Each leg of a small walking robot ends in a flat aluminium tip, 2 mm thick and 8.5 mm long, that narrows from 10 mm to 7.8 mm. This part covers the tip, so that the leg grips smooth indoor floors and doesn't scratch them. It presses down with up to 7.5 N at every step and 12.4 N when the leg is blocked, and it must stay on when the foot is dragged; 250 are wanted each year.

Grip and a soft edge both point to rubber, and natural rubber holds well on dry indoor floors. The cap is a sleeve that follows the tip's taper, with a 1 mm wall all round and 1.3 mm at the end, where it wears. Its socket is exactly the size of the tip, so it goes on snugly, and glue holds it when the foot drags.

The outer edges are rounded by 0.8 mm, so the foot can roll as the leg's angle changes. That leaves a flat of about 8 × 2.4 mm at the end, and 7.5 N on it is only 0.4 MPa when the tip stands square to the floor. On a leaning tip the rounded edge bears instead, and its wear is to be tested.

I have it pressed from a weighed charge in a two-part mould that parts at the cap's mouth. The taper lets cap and core come apart, and so simple a mould is affordable for 250 pieces.

The part in OpenSCAD (millimetres):

```openscad
// Foot cap.

$fn = 96;

SHEET = 2;
// inside the cap
TANG_LENGTH = 8.5;
TANG_ROOT = 10;
TANG_TIP = 7.8;
CAP_WALL = 1;
CAP_END = 1.3;
CAP_EDGE = 0.8;

TAPER = atan((TANG_ROOT - TANG_TIP) / 2 / TANG_LENGTH);  // of each side
EPS = 0.01;

// Half the width of the tip at x; with wall, of the cap's own outline.
function half_width(x, wall = 0) = TANG_ROOT / 2 + wall - x * tan(TAPER);

// The tip that the foot cap grips, from x = 0, open towards the root.
module tang_face() {
    root = half_width(-EPS);
    tip = half_width(TANG_LENGTH);
    polygon([[-EPS, -root], [TANG_LENGTH, -tip], [TANG_LENGTH, tip], [-EPS, root]]);
}

// Rounded along its sides and around its end, flat at x = 0.
module foot_cap_body() {
    length = TANG_LENGTH + CAP_END;
    height = SHEET / 2 + CAP_WALL;

    difference() {
        hull()
            for (x = [-CAP_EDGE, length - CAP_EDGE], side = [-1, 1], z = [-1, 1])
                translate([
                    x,
                    side * (half_width(x, CAP_WALL) - CAP_EDGE / cos(TAPER)),
                    z * (height - CAP_EDGE)
                ])
                    sphere(CAP_EDGE);

        translate([-3 * CAP_EDGE, -TANG_ROOT, -2 * height])
            cube([3 * CAP_EDGE, 2 * TANG_ROOT, 4 * height]);
    }
}

difference() {
    foot_cap_body();
    linear_extrude(SHEET, center = true)
        tang_face();
}
```
